Behind the drive wheels of a round cleaning robot, hoses and linkages hang under the chassis plate. When the machine backs into a post or a shelf, something stiff must meet it before they do. Two equal guards share the job, one on each side of the rear castor.

- The chassis plate is 8 mm steel; its rear edge is an arc of 322 mm radius about the machine's middle.
- A plastic cover surrounds it, with its inner face at 329 mm radius.
- The castor's mounting post, 45 mm across, stands on the centreline 299 mm behind the middle.
- Two M8 screws hold the battery's gate from under the plate, 301 mm behind the middle and 36 mm either side of the centreline. Their heads are 13 mm across and 8 mm high.
- The drive tyres reach 100 mm behind the middle.
- Push to withstand: 800 N, the peak thrust of both drives.
- Wet floors, detergent.
- 600 a year.

The edge to protect is an arc, so flat bar rolled to that arc fits with no joints: S235, 10 × 50 mm, standing on edge under the plate.

Its outer radius is 322 mm, flush with the plate and 7 mm inside the cover. Each bar spans 60°. Placed from 113° to 173° round from the front, the pair starts behind the tyres and leaves a gap for the castor's post, about 17 mm clear of it. The heads of the gate's screws come closer, 2.4 mm from each bar's inner face, so the weld on that face must stop 15 mm short of the end beside the castor.

The worst push lands on the lower edge, 50 mm below the weld. If 100 mm of bar shares it, the stress is 800 × 50 / (100 × 10²/6) = 24 MPa. Welded along the plate, the upright bar also stiffens the rim. S235 rusts on wet floors, so the bars are painted with the chassis after welding.

The model, in CadQuery:

```python
"""Rear guard."""

from math import cos, radians, sin
import cadquery as cq

FLOOR_R = 322
RIM_BAR = (10, 50)
RIM_BAR_ARC = 60


def rolled_bar(inside, thickness, height, arc):
    """Flat bar rolled about Z, its middle toward -y."""
    outside = inside + thickness
    s, c = sin(radians(arc / 2)), cos(radians(arc / 2))
    return (
        cq.Workplane("XY")
        .moveTo(-inside * s, -inside * c)
        .threePointArc((0, -inside), (inside * s, -inside * c))
        .lineTo(outside * s, -outside * c)
        .threePointArc((0, -outside), (-outside * s, -outside * c))
        .close()
        .extrude(height)
    )


result = rolled_bar(FLOOR_R - RIM_BAR[0], *RIM_BAR, RIM_BAR_ARC)
```
